Lower half of a spin coater's case; drive, pump and trap mount on it. Millimetres: x from the centreline, y from the front, z from the underside.

The case is 200 x 300 x 95. A 1 mm cover forms its front, a 30° slope from z=63, and its top. M3 screws hold the cover: top x=±95, y=65.5/177.5/289.5; front x=±95, z=5/55.5, and x=0, z=5.

Around x=0, y=198, keep a 184.5 circle free for the bowl. A vacuum block, 54 x 18, with a barb reaching 28 rearward, must come out downward there.

Floor: drive, M4, x=±83, y=143/253, 10.5 N circling at 167 Hz; warm driver board, M3, x=-83/-1, y=29/91; pump, M3, x=12/56, y=41/63; ground stud, M3, x=-55, y=270.

Rear: trap, M4, x=20.5/73, z=46, its fittings through x=26–82, z=51–70; 12 mm socket, x=-80, z=32; 12.7 x 18.9 rocker, x=-80, z=60; M5 exhaust, x=68, z=9.

Solvents spill. Limit 1.3 kg; 150 yearly.

The weight limit sets the sheet. Floor, walls and flanges have about 0.14 m², so 1 mm steel weighs 0.14 x 7.85 = 1.1 kg, and 1.5 mm would weigh 1.65 kg. I cut one DC01 blank by laser and fold it in twelve bends, which needs no special tool.

The drive's screws lie 17 mm from the outer side faces, where the folds stiffen the thin floor.

Flanges 10 mm wide turn inward along top, slope and front, and the cover lies flat on them. A 1 mm sheet holds only two turns of M3 thread, so their 4.2 mm holes take clinch nuts. At top and front these holes come within 1.1 mm of a bend, and folding would pull them oval; so the laser cuts them at 2 mm there, and I drill them to 4.2 mm after folding. The rear wall folds up from the floor, and two screws tie it to flanges on the sides, which closes the box.

The floor hatch is 58 x 22 mm, 2 mm clear round the vacuum block, with a slot for its barb. Slots under the driver board and in the rear wall let cooling air through. Baked epoxy paint keeps spills off the steel if they are wiped up; acetone softens common paints. It is masked round the ground stud, so that the cable's lug lies on bare steel.

CAD program (build123d, mm):

```python
"""Base."""

import math
from build123d import *

def corners(wide, deep, x=0, y=0):
    return [(x + i * wide / 2, y + j * deep / 2) for j in (-1, 1) for i in (-1, 1)]


def tan(angle):
    return math.tan(math.radians(angle))


M3 = 3
M3_CLEAR = 3.4
M4_CLEAR = 4.5
CLINCH_M3_HOLE, CLINCH_M5_HOLE = 4.2, 6.4
CASE_W, CASE_D, CASE_H = 200, 300, 95
FRONT_H = 63
SLOPE = 30
SLOPE_RUN = (CASE_H - FRONT_H) / tan(SLOPE)
SHEET = 1
BEND_R = 0.8
BEND = BEND_R + SHEET
WALL_H = CASE_H - SHEET
FLANGE = 10
FLANGE_GAP = 0.5
LIP_W = 198
SCREW_INSET = 5
SCREW_X = CASE_W / 2 - SCREW_INSET
TOP_SCREW_Y, TOP_SCREW_PITCH = 65.5, 112
FRONT_SCREW_H = 55.5
TOP_SCREWS = [(side * SCREW_X, TOP_SCREW_Y + k * TOP_SCREW_PITCH) for side in (-1, 1) for k in range(3)]
FRONT_SCREWS = [(side * SCREW_X, SCREW_INSET) for side in (-1, 0, 1)] + [(side * SCREW_X, FRONT_SCREW_H) for side in (-1, 1)]
REAR_FLANGE, REAR_FLANGE_FROM, REAR_LAP_GAP = 11, 3.5, 0.2
REAR_SCREWS = [(side * (CASE_W / 2 - REAR_FLANGE + SCREW_INSET), 84) for side in (-1, 1)]
SOCKET_AT = (-80, 32)
ROCKER_AT = (SOCKET_AT[0], 60)
EXHAUST_AT = (68, 9)
VENTS_AT, VENT_L, VENT_W, VENT_PITCH, VENTS = (-27, 65), 30, 3, 8, 11
INLETS = 9  # slots like the vents, in the floor under the driver board
AXIS_Y = 198
SPACERS = corners(166, 110)  # beside the floor's folds, where it is stiff
BLOCK_W = 18
BLOCK_L = 54
BLOCK_CORNER = 3
HATCH_PLAY, HATCH_SLOT = 2, (12, 35)  # the floor's opening, through which block and barb come out
BOWL_OPENING = 184.5  # in the cover, where the rim overlaps it, and in the top flanges
DRIVER_AT = (-42, 60)
DRIVER_SCREWS = corners(82, 62)
SOCKET_D = 12
SOCKET_FLATS = 11
SOCKET_PLAY = 0.2
ROCKER_CUT = (19.2, 13)
STUD_AT = (-55, 270)
PUMP_AT = (34, 52)
GROMMETS = corners(44, 22)
TRAP_AT = (40.5, 41)
TRAP_SCREWS = [(-20, 5), (32.5, 5)]
TRAP_WINDOW, TRAP_WINDOW_AT = (57.5, 20, 5), (13.25, 19.5)  # the fittings reach through it into the case
SPACER_SPOTS = [(x, AXIS_Y + y) for x, y in SPACERS]
DRIVER_SPOTS = [(DRIVER_AT[0] + x, DRIVER_AT[1] + y) for x, y in DRIVER_SCREWS]
PUMP_SPOTS = [(PUMP_AT[0] + x, PUMP_AT[1] + y) for x, y in GROMMETS]
TRAP_SPOTS = [(TRAP_AT[0] + x, TRAP_AT[1] + z) for x, z in TRAP_SCREWS]
UP = (Align.CENTER, Align.CENTER, Align.MIN)
DOWN = (Align.CENTER, Align.CENTER, Align.MAX)


def strip(plane, points, radii, thickness):
    """Section of bent sheet: one face runs through the points, the metal lies to its left, and each corner has an inside radius."""
    face = [Vector(p) for p in points]
    ways = [(b - a).normalized() for a, b in zip(face, face[1:])]
    lefts = [Vector(-way.Y, way.X) for way in ways]
    back = [p + (a + b) * (thickness / (1 + a.dot(b))) for p, a, b in zip(face, lefts[:1] + lefts, lefts + lefts[-1:])]
    with BuildSketch(plane) as section:
        Polygon(*face, *reversed(back), align=None)
        for k, radius in enumerate(radii, 1):
            inside, outside = (back[k], face[k]) if ways[k - 1].cross(ways[k]).Z > 0 else (face[k], back[k])
            fillet(section.vertices().sort_by_distance(inside)[0], radius)
            fillet(section.vertices().sort_by_distance(outside)[0], radius + thickness)
    return section.sketch


def fold(start, end, out, up, reach):
    """A square flange on the sheet's edge from start to end: it leaves along out, turns toward up and stands reach high."""
    plane = Plane(origin=start, x_dir=out, z_dir=Vector(out).cross(Vector(up)))
    along = Vector(end) - Vector(start)
    with BuildPart() as flange:
        extrude(strip(plane, [(-SHEET, 0), (BEND, 0), (BEND, reach)], [BEND_R], SHEET), amount=along.length, dir=along.normalized())
    return flange.part


def side_outline():
    """The flat of a side wall, as (y, z): front foot, rear foot, rear top, top of the slope, foot of the slope."""
    inset = SHEET + BEND
    rear, top = CASE_D - inset - REAR_LAP_GAP, CASE_H - inset
    return [(inset, BEND), (rear, BEND), (rear, top), (SLOPE_RUN + inset * tan(SLOPE / 2), top), (inset, FRONT_H - inset * tan((90 - SLOPE) / 2))]


half, flat = CASE_W / 2, CASE_W / 2 - BEND
front, rear = SHEET + BEND, CASE_D - BEND
toe, heel, rear_top, brow, chin = (Vector(half, y, z) for y, z in side_outline())
rise, inward = Vector(0, 0, 1), (-1, 0, 0)
with BuildPart() as base:
    # one side wall with its rear, top, slope and front flanges, then its twin
    with BuildSketch(Plane.YZ.offset(half - SHEET)):
        Polygon(*side_outline(), align=None)
    extrude(amount=SHEET)
    add(fold((flat, toe.Y, 0), (flat, heel.Y, 0), (1, 0, 0), rise, BEND + SHEET))
    edges = [(heel + rise * (REAR_FLANGE_FROM - BEND), rear_top), (rear_top, brow), (brow, chin), (chin, toe + rise * (FLANGE - BEND))]
    for (start, end), reach in zip(edges, (REAR_FLANGE, FLANGE, FLANGE, FLANGE)):
        way = (end - start).normalized()
        add(fold(start + way * FLANGE_GAP, end - way * FLANGE_GAP, (0, way.Z, -way.Y), inward, reach))
    mirror(about=Plane.YZ)
    # floor, front lip and rear wall
    with Locations((0, (front + rear) / 2)):
        Box(2 * flat, rear - front, SHEET, align=UP)
    add(fold((-flat, front, 0), (flat, front, 0), (0, -1, 0), rise, FLANGE))
    add(fold((-flat, rear, 0), (flat, rear, 0), (0, 1, 0), rise, WALL_H))
    with Locations((0, 1.5 * SHEET, FLANGE)):
        Box(LIP_W, SHEET, FLANGE - BEND - FLANGE_GAP, align=DOWN)
    with Locations((0, CASE_D - SHEET / 2, WALL_H)):
        Box(CASE_W, SHEET, WALL_H - BEND - FLANGE_GAP, align=DOWN)
    # floor: screws, standoffs, stud, the vacuum block's hatch and air inlets
    with BuildSketch():
        with Locations(SPACER_SPOTS):
            Circle(M4_CLEAR / 2)
        with Locations(DRIVER_SPOTS + PUMP_SPOTS):
            Circle(CLINCH_M3_HOLE / 2)
        with Locations(STUD_AT):
            Circle(M3 / 2)
        with Locations((0, AXIS_Y)):
            RectangleRounded(BLOCK_L + 2 * HATCH_PLAY, BLOCK_W + 2 * HATCH_PLAY, BLOCK_CORNER)
            RectangleRounded(*HATCH_SLOT, BLOCK_CORNER, align=(Align.CENTER, Align.MIN))
        with Locations(DRIVER_AT), GridLocations(VENT_PITCH, 0, INLETS, 1):
            SlotOverall(VENT_L, VENT_W, rotation=90)
    extrude(amount=SHEET, mode=Mode.SUBTRACT)
    # top flanges: clinch nuts, and room for the bowl
    with BuildSketch(Plane.XY.offset(WALL_H)):
        with Locations(TOP_SCREWS):
            Circle(CLINCH_M3_HOLE / 2)
        with Locations((0, AXIS_Y)):
            Circle(BOWL_OPENING / 2)
    extrude(amount=-SHEET, mode=Mode.SUBTRACT)
    # clinch nuts in the front and rear flanges
    with BuildSketch(Plane.XZ.offset(-SHEET)):
        with Locations(FRONT_SCREWS):
            Circle(CLINCH_M3_HOLE / 2)
    extrude(amount=-SHEET, mode=Mode.SUBTRACT)
    with BuildSketch(Plane.XZ.offset(SHEET + REAR_LAP_GAP - CASE_D)):
        with Locations(REAR_SCREWS):
            Circle(CLINCH_M3_HOLE / 2)
    extrude(amount=SHEET, mode=Mode.SUBTRACT)
    # rear wall: screws, socket, rocker, exhaust, trap and vents
    with BuildSketch(Plane.XZ.offset(-CASE_D)):
        with Locations(SOCKET_AT):
            Circle((SOCKET_D + SOCKET_PLAY) / 2)
            Rectangle(2 * SOCKET_D, SOCKET_FLATS + SOCKET_PLAY, mode=Mode.INTERSECT)
        with Locations(ROCKER_AT):
            Rectangle(*ROCKER_CUT, rotation=90)
        with Locations(EXHAUST_AT):
            Circle(CLINCH_M5_HOLE / 2)
        with Locations(REAR_SCREWS):
            Circle(M3_CLEAR / 2)
        with Locations(TRAP_SPOTS):
            Circle(M4_CLEAR / 2)
        with Locations(TRAP_AT), Locations(TRAP_WINDOW_AT):
            RectangleRounded(*TRAP_WINDOW)
        with Locations(VENTS_AT), GridLocations(VENT_PITCH, 0, VENTS, 1):
            SlotOverall(VENT_L, VENT_W, rotation=90)
    extrude(amount=SHEET, mode=Mode.SUBTRACT)

result = base.part
```
